In a robot laser head the collimated beam runs down a fixed tube, and the moving slide below seals against its outside. Take the tube's lower end as datum. A frame with a 30.05 mm bore holds it from z = 65 up to its top face at z = 105; a set screw presses at z = 73. A rubber wiper of 30 mm bore travels between z = 7 and 42. A 30 mm collimator lens with a 4 mm rim must have its flat upper face at z = 115.5. It is held by a 2 mm sleeve, a 1 mm wave spring and a ring 4 tall, threaded M32 × 0.5. A lid above squeezes a flat gasket, 32 × 36 and 2 thick, to 1.6 with its face at z = 130. The room inside changes volume as the slide moves, and must breathe through a filter disc 6 × 1.3. The beam needs 25 clear. 400 a year.

Tube and lens cell are one turned piece of 6061-T6, so the lens needs no joint that could leak or sit off-axis.

The stem is 30 mm outside and 25 mm inside. It serves both the frame's bore and the wiper, and a 1 mm chamfer at the lower end leads the wiper on. At z = 105 it steps out to a 36 mm head. That shoulder rests on the frame and fixes the lens height.

In the head, the lens sits in a 30.1 mm bore on a lip at z = 111.5, so the top of its 4 mm rim lies at 115.5. The thread above leaves a 2 mm wall, which is also the face for the gasket. The head ends at z = 128.4, where the lid squeezes the gasket by a fifth.

The filter sits at z = 55, above the wiper's highest point and below the frame, so it is never covered. Its seat is 1.8 mm deep in the 2.5 mm wall, with a 4 mm hole behind it.

CAD program (FreeCAD, mm):

```python
"""Beam tube."""

import FreeCAD as App
import Part
from FreeCAD import Vector


def turned(*profile):
    """A turned body from corners (diameter, z); a third number chamfers that corner."""
    outline = []
    for k, (d, z, *broken) in enumerate(profile):
        here = Vector(d / 2, 0, z)
        if broken:
            for other in (profile[k - 1], profile[(k + 1) % len(profile)]):
                outline.append(here + (Vector(other[0] / 2, 0, other[1]) - here).normalize() * broken[0])
        else:
            outline.append(here)
    section = Part.Face(Part.makePolygon([*outline, outline[0]]))
    return section.revolve(Vector(0, 0, 0), Vector(0, 0, 1), 360)


SMALL = 30
LIP = 2
RIM = 4


def cell_thread(lens):
    return round(lens) + 2


def cell_bore(lens, top, floor=0):
    """The inside of a lens cell, from its mouth down to its lip: thread, relief, seat, aperture."""
    m, relief = cell_thread(lens), floor + LIP + RIM + 1.5
    return [(m, top, 0.3), (m, relief + 1.3), (m + 0.2, relief + 1.3), (m + 0.2, relief), (lens + 0.1, relief), (lens + 0.1, floor + LIP), (lens - 3, floor + LIP), (lens - 3, floor)]


LID_Z = 475
FRAME_Z, FRAME_HEIGHT = 410, 40
TUBE_D, TUBE_HEAD, TUBE_Z, COLLIMATOR_Z = 30, 36, 345, 454.5
TUBE_TOP = LID_Z - 1.6
FILTER_Z, FILTER, FILTER_SINK = 400, (6, 1.3), 1.8  # the room between the lenses breathes through this disc

top, shoulder, cell = TUBE_TOP - TUBE_Z, FRAME_Z + FRAME_HEIGHT - TUBE_Z, COLLIMATOR_Z - TUBE_Z
tube = turned((25, 0), (TUBE_D, 0, 1), (TUBE_D, shoulder), (TUBE_HEAD, shoulder), (TUBE_HEAD, top, 0.3), *cell_bore(SMALL, top, cell), (25, cell))

# the filter's seat, then the breathing hole through the wall
outward = Vector(1, 0, 0)
seat = Part.makeCylinder((FILTER[0] + 0.1) / 2, FILTER_SINK + 1, Vector(TUBE_D / 2 - FILTER_SINK, 0, FILTER_Z - TUBE_Z), outward)
drill = Part.makeCylinder(4 / 2, 3, Vector(TUBE_D / 2 - 3, 0, FILTER_Z - TUBE_Z), outward)
tube = tube.cut(seat).cut(drill)

result = tube
Part.show(result)
```
